We need 200 hubs a year for the road wheels of a crawler that works 50 m under water, in grit. Each hub stands still in a 42.2 mm bore through an arm 80 mm wide, where it is welded. The arm is a box tube with 2 mm walls, open at its foot, 27 mm from the hub's axis. The hub carries a turning 15 mm axle in two 15 × 32 × 9 bearings. From the hub's middle, the bearings' inner rings lie from 25 to 34 mm either way. Outside each bearing comes a 20 × 35 × 7 pressure seal, which runs on a 20 mm sleeve that turns with the axle, and the sleeve's shield passes 43.5 mm from the middle. The wheel load reaches 1.35 kN. No air may be left inside for the 5 bar to squeeze.

Filling the hub with oil removes the air, so one wall has an M8 × 1 hole for a plug. The hub is welded with this hole toward the arm's open foot, the only way to reach the plug. The bore between the bearings is 28 mm, which leaves 7 mm of wall for that thread.

The hub is turned from 316, 42 mm in diameter and 86 mm long. It stands 3 mm out of the arm at each side, room for the weld, and stays 0.5 mm short of the shield.

Each end steps outward: a 32 mm H7 seat for the bearing, then 35 mm for the seal, with a lead-in at each. The seal goes in from outside, after the bearing. The outer rings do not turn, so they may slide in their seats, and the shoulders leave them 0.3 mm of end play in all. The seats are bored to size after welding, because the weld's heat would pull finished ones out of round.

CAD program (CadQuery, mm):

```python
"""Wheel hub."""

import cadquery as cq

frame_half = 43
bearing = (15, 32, 9)         # 6002
seal = (20, 35, 7)
bore = 28
hub_d = 42
hub_fit = 0.015
end_play = 0.3
bearing_end = 34
seal_u = 35.5
oil_thread = 8


def hub_room():
    """Corners of one end of a hub's bore: the bearing's seat, then the seal's, each with a shoulder and a lead-in."""
    floor, seat, mouth = bearing_end - bearing[2] - end_play / 2, bearing[1] + hub_fit, seal[1]
    return [
        (bore, floor),
        (seat, floor),
        (seat, seal_u - 0.3),
        (seat + 0.6, seal_u),
        (mouth, seal_u),
        (mouth, frame_half - 0.5),
        (mouth + 1, frame_half),
    ]


half = [(d / 2, z) for d, z in [*hub_room(), (hub_d, frame_half)]]

body = (
    cq.Workplane("XZ")
    .polyline(half + [(r, -z) for r, z in half[::-1]])
    .close()
    .revolve(360, (0, 0, 0), (0, 1, 0))
)
oil_hole = cq.Workplane("YZ").circle(oil_thread / 2).extrude(hub_d)

result = body.cut(oil_hole)
```
